A toy quadcopter of up to 48 g stands on four of these, one under each motor, and may come down on a single one. It must not slide on a polished table or scratch it.

Each goes into a 3.0 mm round hole in a plastic floor 1.2 mm thick. The floor's underside is flat over a circle of 8 mm round the hole and should stand 1 to 2 mm above the table. Inside, motor leads pass about 2 mm above the floor, so stay below them. Fitting is by hand, from below, before the body is closed, and the part has to stay in through rough landings. Yearly need: 400,000.

Grip without scratches calls for rubber, and rubber also lets the foot hold itself in the hole with no glue or screw.

The pad is 6.8 mm across, inside the 8 mm flat, and 1.5 mm thick, which sets the height above the table. Its lower edge is rounded by 0.8 mm. A 3.0 mm neck fills the hole over the floor's full 1.2 mm.

Above it a barb of 3.8 mm overlaps the hole by 0.4 mm all round. It tapers to 2.4 mm at its tip, so it starts easily and squeezes through, while its flat underside resists being pulled back. The barb rises 1.4 mm above the floor and leaves about 0.6 mm to the leads.

I compression mould it, parted at the pad's shoulder. The barb is an undercut, but rubber strips out of the mould there, so no moving mould parts are needed.

CAD program (CadQuery, mm):

```python
"""Foot."""

import cadquery as cq

WALL = 1.2
CUP_Z = 1.5
FOOT_D, FOOT_EDGE = 6.8, 0.8
FOOT_STEM, BARB_D, BARB_H = 3, 3.8, 1.4

neck = CUP_Z + WALL
foot = (
    cq.Workplane("XZ")
    .lineTo(FOOT_D / 2 - FOOT_EDGE, 0)
    .tangentArcPoint((FOOT_D / 2, FOOT_EDGE), relative=False)
    .lineTo(FOOT_D / 2, CUP_Z)
    .lineTo(FOOT_STEM / 2, CUP_Z)
    .lineTo(FOOT_STEM / 2, neck)
    .lineTo(BARB_D / 2, neck)
    .lineTo(BARB_D / 2, neck + 0.3)
    .lineTo(FOOT_STEM / 2 - 0.3, neck + BARB_H)
    .lineTo(0, neck + BARB_H)
    .close()
    .revolve(360, (0, 0), (0, 1))
)

result = foot
```
